A laminate support pad hangs under the steel tips of a gripper arm, and these clips, two to a pad, hold it there without tools or glue. Datum: the tip's outer edge, level with the underside of the pad's floor.
- Above the datum: 1.5 mm of pad floor, which ends 1.25 mm inward of it and leaves the pad open there for the clip's back, then a tip 10 mm high and 4.5 mm thick, its outer corners rounded to 1.5 mm.
- Below: a groove in the pad, 5.3 mm wide and 2.5 mm deep, running inward. The pad's inner edge is 33.5 mm from the datum.
- The clip goes on from outside and must lock behind that edge. A finger's push must free it.
- Over the tip it may reach 14 mm inward; the tip's gripping V begins beyond.
- Load: a dropped carrier that lies off centre can press one clip down with 10 N, at worst at the pad's inner edge.
- No metal may face the carrier.
- 1,600 a year.

A C shape does the whole job: a short arm over the tip, a back outside it and a long arm in the groove under the pad. Phenolic laminate is non-metallic and springy. The outline is milled from 5 mm sheet, which fits the groove and needs no mould at this volume.

The long arm is 2.5 mm thick, flush with the pad. It ends in a hook 0.8 mm high with a 20° lead-in, which snaps up behind the inner edge with 0.1 mm of play. Pressing it down strains the arm by 3 × 2.5 × 0.8 / (2 × 33.6²) = 0.3 %, which laminate can take repeatedly. If 10 N hangs at the hook, the arm sees 10 × 33.5 / (5 × 2.5²/6) = 64 MPa, which is to be tested.

The short arm reaches 12.5 mm inward. It is 0.1 mm tight at its nose and 0.2 mm clear at its root, so it pinches the tip and springs the hook upward. The back is 4 mm thick.

The model, in FreeCAD:

```python
"""Pad clip. It holds the pad against a tip, and its hook snaps up behind the pad's inner edge. Pressed down, the hook lets go."""

import math
import FreeCAD as App
import Part
from FreeCAD import Vector

FINGER_W = 15
FINGER_X = 67
TIP_H = 10
PAD_W = 39
PAD_X = 58
PAD_STEP = 2.5  # the inner edge is cut back for the clips' hooks
PAD_FLOOR = 1.5  # the pad's thickness under the tips; the clips hold it against them
CLIP_T = 5
CLIP_BACK, CLIP_TOP, CLIP_LOW = 4, 3.5, 2.5
CLIP_TOP_L, CLIP_LOW_L = 12.5, 39
CLIP_R, CLIP_EDGE_R, CLIP_PLAY = 1.1, 0.8, 0.1  # play at the hook
CLIP_PINCH, CLIP_EASE = 0.1, 0.2  # the short arm is tight on the tip at its nose and clear at its root, which springs the hook up
CLIP_BARB, CLIP_NOSE, CLIP_RAMP = 0.8, 0.3, 20  # the hook's height, how far its nose lies under the pad, and its lead-in's angle


def rounded(corners):
    """A face through corners (x, y) or (x, y, radius)."""
    points = [Vector(c[0], c[1], 0) for c in corners]
    arcs, ends = [], []
    for i, corner in enumerate(corners):
        p = points[i]
        if len(corner) == 2:
            arcs.append(None)
            ends.append((p, p))
            continue
        radius = corner[2]
        before = (points[i - 1] - p).normalize()
        after = (points[(i + 1) % len(points)] - p).normalize()
        half = before.getAngle(after) / 2
        setback = radius / math.tan(half)
        start, end = p + before * setback, p + after * setback
        middle = p + (before + after).normalize() * (radius / math.sin(half) - radius)
        arcs.append(Part.Arc(start, middle, end).toShape())
        ends.append((start, end))
    edges = []
    for i, arc in enumerate(arcs):
        if arc:
            edges.append(arc)
        edges.append(Part.LineSegment(ends[i][1], ends[(i + 1) % len(ends)][0]).toShape())
    return Part.Face(Part.Wire(edges))


def clip_outline():
    """From the inner corner under the pad's floor. A relief before the hook keeps its catch face square."""
    top, hook = PAD_FLOOR + TIP_H, PAD_X - PAD_W / 2 + PAD_STEP - FINGER_X - FINGER_W / 2 - CLIP_PLAY
    ramp = (CLIP_BARB + CLIP_NOSE) / math.tan(math.radians(CLIP_RAMP))
    return rounded([(0, 0, CLIP_R), (hook + 4 * CLIP_R, 0), (hook + 3 * CLIP_R, -CLIP_R, 2 * CLIP_R), (hook, -CLIP_R, CLIP_R), (hook, CLIP_BARB),
                    (ramp - CLIP_LOW_L, CLIP_BARB), (-CLIP_LOW_L, -CLIP_NOSE, CLIP_EDGE_R), (-CLIP_LOW_L, -CLIP_LOW, CLIP_EDGE_R), (CLIP_BACK, -CLIP_LOW, CLIP_EDGE_R),
                    (CLIP_BACK, top + CLIP_TOP, CLIP_EDGE_R), (-CLIP_TOP_L, top + CLIP_TOP, CLIP_EDGE_R), (-CLIP_TOP_L, top - CLIP_PINCH, CLIP_EDGE_R),
                    (0, top + CLIP_EASE, CLIP_R)])


clip = clip_outline().extrude(Vector(0, 0, CLIP_T))
clip.translate(Vector(0, 0, -CLIP_T / 2))

result = clip
Part.show(result)
```
